A pointer is wanted that shows from above how far a pipe valve is open. It sits on the gearbox's output hub, outdoors, in sun and rain. Datum: the hub's top face and axis.
- The hub is 34 mm in diameter, with a 17.05 mm square socket open to the top, its corners of 1.5 mm radius. The valve's stem stands in the same socket and ends 37 mm below the datum.
- A slot 2 mm wide and 3 mm deep runs right across the hub's top, in line with the valve's disc.
- The fixed dial lies 0.5 mm below the datum. Its ticks begin at radius 27.7 and must stay visible.
- It goes on by hand, without fasteners, and must not fit at a wrong angle.
- It turns through 90 degrees with the hub and carries no load.
- The hub's socket may vary by a few hundredths.
- 4,000 a year.

I mould it in yellow ASA, which keeps its colour in sunlight. It is a shallow cap of 55 mm diameter and 8.5 mm height, so it covers the hub and ends just inside the ticks. Walls are 2 mm. A sunk mark 46 mm long runs across the top, along the disc.

A square post under the cap stands on the hub's face, and a smaller plug below it enters the socket by 7 mm. A plain plug would be loose in one socket and stuck in the next. So each side has three small ribs that overlap the socket by 0.15 mm and crush to fit.

The square alone would allow four positions. A rib 28 mm long and 1.7 mm wide drops into the hub's slot and leaves two, both in line with the disc. The plug is hollow, which keeps its walls to about 1.3 mm. The post's walls are 2.5 mm thick where they meet the 2 mm top, so a square sink mark is likely to show there. It does not hinder the reading.

The model, in CadQuery:

```python
"""Indicator."""

from math import hypot
import cadquery as cq

SQUARE = 17
PLAY = 0.05
SOCKET = SQUARE + PLAY
INDICATOR_R, INDICATOR_H, PLASTIC_WALL = 27.5, 8.5, 2
CRUSH_R, CRUSH = 0.7, 0.15  # the ribs that grip in the hub's socket
KEY_W, KEY_H, KEY_L = 2, 3, 28  # a slot in the hub's top and a rib in the indicator, both along the disc


def turned(*points):
    """The solid of an (r, z) outline about z."""
    return cq.Workplane("XZ").polyline(points).close().revolve(360, (0, 0), (0, 1))


def rounded_square(side, radius):
    return cq.Sketch().rect(side, side).vertices().fillet(radius)


ceiling = INDICATOR_H - PLASTIC_WALL
cap = turned((0, 0), (INDICATOR_R, 0), (INDICATOR_R - 0.3, INDICATOR_H), (0, INDICATOR_H))
cap = cap.faces(">Z").edges().fillet(4)
cap = cap.faces("<Z").shell(-PLASTIC_WALL)

# the mark lies along the disc
mark = cq.Workplane("XY", origin=(0, 0, INDICATOR_H)).slot2D(2 * INDICATOR_R - 9, 1.8).extrude(-0.6, taper=20)
cap = cap.cut(mark)

# a post that stands on the hub's top face
post = (
    cq.Workplane("XY", origin=(0, 0, ceiling))
    .placeSketch(rounded_square(SOCKET + 1.9, 3))
    .extrude(-ceiling, taper=1)
)
# and grips in its socket by three ribs a side
grip = cq.Workplane("XY").placeSketch(rounded_square(SOCKET - 0.2, 2.5)).extrude(-7, taper=0.8)
cap = cap.union(post).union(grip)
rib = turned((0, 0), (0, -6.5), (CRUSH_R - 0.35, -6.5), (CRUSH_R, -4), (CRUSH_R, 0))
for angle in (0, 90, 180, 270):
    for y in (-4.5, 0, 4.5):
        cap = cap.union(
            rib.translate((SOCKET / 2 + CRUSH - CRUSH_R, y, 0)).rotate((0, 0, 0), (0, 0, 1), angle)
        )

# the key
key = (
    cq.Workplane("XY", origin=(0, 0, ceiling))
    .rect(KEY_L, KEY_W - 0.3)
    .extrude(0.3 - ceiling - KEY_H, taper=0.8)
)
cap = cap.union(key)

pocket = (
    cq.Workplane("XY", origin=(0, 0, -7))
    .placeSketch(rounded_square(SOCKET - 2.8, 1.3))
    .extrude(ceiling + 7, taper=0.8)
)
cap = cap.cut(pocket)
cap = (
    cap.edges()
    .filter(
        lambda e: abs(e.Center().z - ceiling) < 0.01
        and e.Length() < SOCKET
        and hypot(e.Center().x, e.Center().y) < SOCKET / 2
    )
    .fillet(0.6)
)

result = cap
```
